Leads run through the middle of a robot joint, inside a motor shaft that spins at 2,000 rpm. We need a lining between them that turns slowly with the joint's output. Lengths start at the output flange's socket end face.

The lining is bonded into the flange from 1 to 13 mm, in a bore of 22.06 mm. The motor shaft round it has a 24 mm bore. From 131 to 139 mm the shaft carries a bronze bush, 22 mm bore when fitted, which runs on the lining and steadies it. From 139.5 to 143.5 mm a magnetic encoder ring is pressed on; its hub is bored to suit.

Two power leads of 2.8 mm and a data lead of 2.5 mm pass through with their lugs and plugs, inside a nylon sleeve 0.5 mm thick. Yearly need: 80.

The 24 mm shaft bore and the 22.06 mm flange bore leave room for stock tube of 22 mm, but not for all of it. Such tube is commonly drawn to ±0.11 mm: at 22.11 mm it won't enter the flange, and at 21.89 mm it is too thin to be ground to 21.94 mm. So measure each length before it is sawn, and use only tube that is 21.98 to 22.04 mm all round. A 1 mm wall keeps a 20 mm bore, so lugs and plugs pass even with the nylon sleeve in place. The load is only the bush's light side force.

I choose 304 stainless. It doesn't rust under the bush, and it is barely magnetic, which suits the encoder ring beside it.

The tube is sawn to 142.5 mm, from the flange's step to the ring's outer face. Only the last 14.5 mm are ground, to 21.94 mm. That gives the bush 0.06 mm of running play at a sliding speed of π × 0.022 × 33 = 2.3 m/s, and gives the encoder ring a true seat. The rest stays as drawn tube, 1 mm clear of the spinning shaft all round.

CAD program (FreeCAD, mm):

```python
"""Large cable tube. Its far end is ground, for the bush and the output encoder's ring."""

import FreeCAD as App
import Part
from FreeCAD import Vector

LARGE = dict(
    tube_r=11, clip=(1.5, 16.5),
    plate_z=119)
BALL_WIDTH = 7
JOURNAL = 0.03
TUBE_WALL = 1
TUBE_START = 1
BUSH_LENGTH = 8
STAR = 3
ENCODER_RING = 4
RING_GAP = 0.5
WAVE_WASHER, BRAKE_SHIM = (2, 3.2), 0.5                     # fitted and free height; a shim of 0.3 to 0.8 sets the slipping torque


def rear(s):
    """Heights behind the motor."""
    clip_1 = s["plate_z"] + BALL_WIDTH
    star = clip_1 + s["clip"][0] + WAVE_WASHER[0]
    clip_2 = star + STAR + BRAKE_SHIM
    motor_ring = clip_2 + s["clip"][0] + RING_GAP
    output_ring = motor_ring + ENCODER_RING + RING_GAP
    return dict(shaft_end=motor_ring + ENCODER_RING, tube_end=output_ring + ENCODER_RING)


def journal_start(s):
    return rear(s)["shaft_end"] - BUSH_LENGTH - 2


s = LARGE
tube_r = s["tube_r"]
tube_end = rear(s)["tube_end"]

tube = Part.makeCylinder(tube_r, journal_start(s) - TUBE_START, Vector(0, 0, TUBE_START))
journal = Part.makeCylinder(tube_r - JOURNAL, tube_end - journal_start(s), Vector(0, 0, journal_start(s)))
bore = Part.makeCylinder(tube_r - TUBE_WALL, tube_end - TUBE_START + 2, Vector(0, 0, TUBE_START - 1))

result = tube.fuse(journal).cut(bore).removeSplitter()
Part.show(result)
```
